We need the rear end piece of a servo motor. It holds the bearing that locates the shaft, the brake and the encoder's support. Zero is the housing's rear end; minus is into the motor.

- Housing: 125 H7 bore, 122 x 2 O-ring, eight M6 on a 142 circle, 15° either side of the diagonals. Outline within 139 mm, keeping 12 mm clear of axes on the diagonals of a 165 circle.
- Bearing: 52 outside, from -28 to -13, clamped from behind by a 70 mm ring on four M3, 62 circle.
- Brake: 98 mm body ending at -31, four M4 on an 89 circle, diagonals; 22 N m.
- Encoder support: face at -5.8, two M3 88 apart, horizontal. Its moving frame, inside 98 mm, must touch nothing beyond those screws.
- Cover: 130 mm round, four M4 on a 114 circle, diagonals.

The bearing takes 250 N across and 418 N rearward. 3,000 a year.

Brake, bearing and encoder sit at three depths, so the shield is a stepped pot hung from a 6 mm plate. I cast it in A356 in a gravity die and turn both sides, which gives sound metal for the bearing seat.

The pot reaches in to the brake's face at -31. A 3 mm lip in front of the bearing stops its outer ring. The hub behind ends 0.2 mm short of the ring, so the clamping ring bears on the bearing and not on the casting.

Four pockets between 9 mm ribs lighten the pot, with a 7.5 mm floor for the brake screws. At 22 N m each screw position sees 22 / (4 × 0.0445) = 124 N. The pockets, with a 1 mm relief 80 mm across, also free the encoder support: only its two screw eyes rest on ribs.

The plate has relieved corners, which leave a straight path for the mounting screws' key.

CAD program (CadQuery, mm):

```python
"""Rear shield."""

import math
import cadquery as cq

TIE_PCD = 142  # eight M6 into each end of the housing
TIE_SPREAD = 15  # each side of a diagonal
TIE_HOLE = 6.6
POCKET_DRAFT = 3
HOUSING = 139
HOUSING_END_Z = 319
ARM_W = 91
RELIEF_R = 10
EDGE_R = 1
REGISTER_D = 125
REGISTER_PLAY = 0.02
ORING_D = 122
ORING_GROOVE_W = 2.8
ORING_OFFSET = 3.8  # from the end of the housing
SHAFT_END_Z = 311.5
REAR_BEARING = (25, 52, 15)
REAR_BEARING_Z = 291
BORE_OVER = 0.01  # on the radius: the bore is 52.02, the middle of G6
BRAKE_FACE_Z = 288
BRAKE_PCD = 89
SHIELD_T = 6
SHIELD_DRAFT = 2
SHIELD_REGISTER_L = 10
POT_D = 114
WELL_D = 104
SHIELD_POCKETS = 4
SHIELD_POCKET_R = (38, 50.2)
SHIELD_FLOOR = 7.5
SHIELD_RIB = 9
SHIELD_SHOULDER_D = 46
SPOT_D = 8
SPOT_DEPTH = 0.5
RETAINER_PCD = 62
RETAINER_Z = REAR_BEARING_Z + REAR_BEARING[2]
RETAINER_NIP = 0.2  # the ring stands proud of the shield, so the retainer clamps it
RETAINER_ROOM_D = 71
ENCODER_Z = SHAFT_END_Z + 2
SUPPORT_T = 0.3
SUPPORT_Z = ENCODER_Z - SUPPORT_T
SUPPORT_PCD = 88
SUPPORT_RELIEF = (80, 1)  # in the shield, under the support's frame: diameter and depth
COVER_PCD = 114
SCREWS = {3: (5.5, 2.5, 0.5, 2.5, 3.4), 4: (7, 3, 0.7, 3.3, 4.5), 5: (8.5, 4, 0.8, 4.2, 5.5), 6: (10, 5, 1, 5, 6.6), 8: (13, 6, 1.25, 6.8, 9), 10: (16, 8, 1.5, 8.5, 11)}
M3_THREAD_L = 9
M4_THREAD_L = 9
DRILL_POINT = 118


def tan(degrees):
    return math.tan(math.radians(degrees))


def polar(radius, degrees):
    return radius * math.cos(math.radians(degrees)), radius * math.sin(math.radians(degrees))


def circle_of(pcd, count, start=0):
    return [polar(pcd / 2, start + 360 * k / count) for k in range(count)]


TIE_HOLES = [polar(TIE_PCD / 2, 45 + 90 * k + side * TIE_SPREAD) for k in range(4) for side in (-1, 1)]
BRAKE_HOLES = circle_of(BRAKE_PCD, 4, 45)
RETAINER_HOLES = circle_of(RETAINER_PCD, 4, 45)
COVER_HOLES = circle_of(COVER_PCD, 4, 45)
SUPPORT_HOLES = circle_of(SUPPORT_PCD, 2)


def level(z):
    return cq.Workplane("XY", origin=(0, 0, z))


def turned(points):
    """A half section, as (radius, z), revolved about z."""
    return cq.Workplane("XZ").polyline(points).close().revolve(360, (0, 0, 0), (0, 1, 0))


def drill_depth(size, thread):
    """The tap drill's full diameter runs three pitches past the thread."""
    return thread + 3 * SCREWS[size][2]


def tapped_holes(size, thread, points, z):
    """Blind tapped holes, from z down."""
    core, depth = SCREWS[size][3] / 2, drill_depth(size, thread)
    hole = turned([(0, 0), (size / 2, 0), (size / 2, -thread), (core, -thread), (core, -depth), (0, -depth - core / tan(DRILL_POINT / 2))]).val()
    return level(z).pushPoints(points).eachpoint(lambda loc: hole.moved(loc), True)


def cast_pockets(count, radii, rib, top, floor, corner):
    """Drafted pockets between radial ribs, from z = top down to the floor."""
    plan = (
        cq.Sketch()
        .circle(radii[1])
        .circle(radii[0], mode="s")
        .parray(sum(radii) / 2, 0, 360, count)
        .rect(radii[1], rib, mode="s")
        .reset()
        .vertices()
        .fillet(corner)
        .reset()
    )
    return (
        level(top)
        .placeSketch(plan)
        .extrude(floor - top, taper=POCKET_DRAFT)
        .faces("<Z")
        .edges()
        .fillet(corner / 2)
    )


def body_outline():
    """The square with relieved corners that housing and rear shield share."""
    return (
        cq.Sketch()
        .rect(HOUSING, ARM_W)
        .rect(ARM_W, HOUSING)
        .clean()
        .reset()
        .vertices(cq.selectors.BoxSelector((-ARM_W / 2 - 1, -ARM_W / 2 - 1, -1), (ARM_W / 2 + 1, ARM_W / 2 + 1, 1)))
        .fillet(RELIEF_R)
        .reset()
    )


def shield_plate():
    """The shield's cast rim; z = 0 lies on the housing."""
    plan = body_outline().vertices(">X or <X or >Y or <Y").fillet(EDGE_R).reset()
    return level(SHIELD_T).placeSketch(plan).extrude(-SHIELD_T, taper=SHIELD_DRAFT)


def shield_pockets():
    return cast_pockets(SHIELD_POCKETS, SHIELD_POCKET_R, SHIELD_RIB, SUPPORT_Z - HOUSING_END_Z, BRAKE_FACE_Z + SHIELD_FLOOR - HOUSING_END_Z, 3)


register, bearing = (REGISTER_D - REGISTER_PLAY) / 2, REAR_BEARING[1] / 2 + BORE_OVER
face, shoulder, hub, step = (z - HOUSING_END_Z for z in (BRAKE_FACE_Z, REAR_BEARING_Z, RETAINER_Z - RETAINER_NIP, SUPPORT_Z))
groove, relief, relief_z = ORING_GROOVE_W / 2 - ORING_OFFSET, SUPPORT_RELIEF[0] / 2, step - SUPPORT_RELIEF[1]

# Register with its O-ring groove, and the pot that carries the brake
pot = turned([(0, 0), (register, 0), (register, groove), (ORING_D / 2, groove), (ORING_D / 2, groove - ORING_GROOVE_W), (register, groove - ORING_GROOVE_W),
              (register, 0.5 - SHIELD_REGISTER_L), (register - 0.5, -SHIELD_REGISTER_L), (POT_D / 2, -SHIELD_REGISTER_L), (POT_D / 2, face + 1),
              (POT_D / 2 - 1, face), (0, face)])
# The encoder's well, the support's relief, the retainer's room and the bearing's bore
well = turned([(0, SHIELD_T), (WELL_D / 2 + 0.5, SHIELD_T), (WELL_D / 2, SHIELD_T - 0.5), (WELL_D / 2, step), (relief, step), (relief, relief_z),
               (RETAINER_ROOM_D / 2, relief_z), (RETAINER_ROOM_D / 2, hub),
               (bearing + 0.6, hub), (bearing, hub - 0.6), (bearing, shoulder), (SHIELD_SHOULDER_D / 2, shoulder), (SHIELD_SHOULDER_D / 2, face), (0, face)])

shield = (
    shield_plate()
    .union(pot)
    .cut(well)
    .cut(shield_pockets())
    .copyWorkplane(level(SHIELD_T))
    .pushPoints(TIE_HOLES)
    .hole(TIE_HOLE)
    .copyWorkplane(level(face + SHIELD_FLOOR + 3))
    .pushPoints(BRAKE_HOLES)
    .cboreHole(SCREWS[4][4], SPOT_D, SPOT_DEPTH + 3)
    .cut(tapped_holes(3, M3_THREAD_L, RETAINER_HOLES, hub))
    .cut(tapped_holes(3, M3_THREAD_L, SUPPORT_HOLES, step))
    .cut(tapped_holes(4, M4_THREAD_L, COVER_HOLES, SHIELD_T))
)

result = shield
```
